Your part joins a vacuum gripper to a robot's tool flange. Datum: centre of the flange face, with x toward its pin hole.

The flange follows ISO 9409-1-50-4-M6. It has four M6 threads, 13 mm deep, on a 50 mm circle at 45° to x, and a 6 mm pin hole 25 mm out. In its 31.5 mm recess sits the head of a centring plug, whose 25 mm shank your part must grip.

On the other side stands the gripper's aluminium square tube, 80 mm with a 4 mm wall, centred and with its sides along x. The screws are reached with a long key down that tube. The wrist can load the joint with 107 N m. The gripper must go back to the same place after removal.

The load has to pass from screws near the centre to tube walls further out, so this is a plate in bending. The walls are 76 mm apart and each takes 107 / 0.076 = 1410 N, at 20 mm from the screw line. Across two screw holes a 10 mm plate has 1310 mm³, which gives 22 MPa. At 5 mm it would be 87 MPa, which leaves little margin in 6061 softened by welding.

It is laser-cut to 92 mm square, which leaves a 6 mm ledge round the tube for the weld. The corners have an 8 mm radius.

Four 6.6 mm holes clear the screws. The 25 mm plug hole centres the gripper, and a tight 6 mm hole holds the pin that sets its angle. The laser cuts both 1 mm small. After welding, which pulls them out of place, they are milled true in one set-up and then reamed, as a reamer alone follows the hole it finds.

The model, in CadQuery:

```python
"""Gripper mount."""

import cadquery as cq

PRESS = 0.03  # off a hole that grips a dowel, or on a seat that grips a ring
TOOL_PCD, TOOL_COUNT = 50, 4
MOUNT_PLATE = (92, 10)
PILOT_SHANK = 25
CLEARANCE = {2: 2.4, 3: 3.4, 4: 4.5, 5: 5.5, 6: 6.6, 8: 9, 10: 11}

side, t = MOUNT_PLATE
plate = (
    cq.Workplane("XY")
    .box(side, side, t, centered=(True, True, False))
    .edges("|Z")
    .fillet(8)
    .faces(">Z")
    .workplane(origin=(0, 0, 0))
    .polarArray(TOOL_PCD / 2, 45, 360, TOOL_COUNT)
    .hole(CLEARANCE[6])
    .pushPoints([(TOOL_PCD / 2, 0)])
    .hole(6 - PRESS)
    .pushPoints([(0, 0)])
    .hole(PILOT_SHANK)
)

result = plate
```
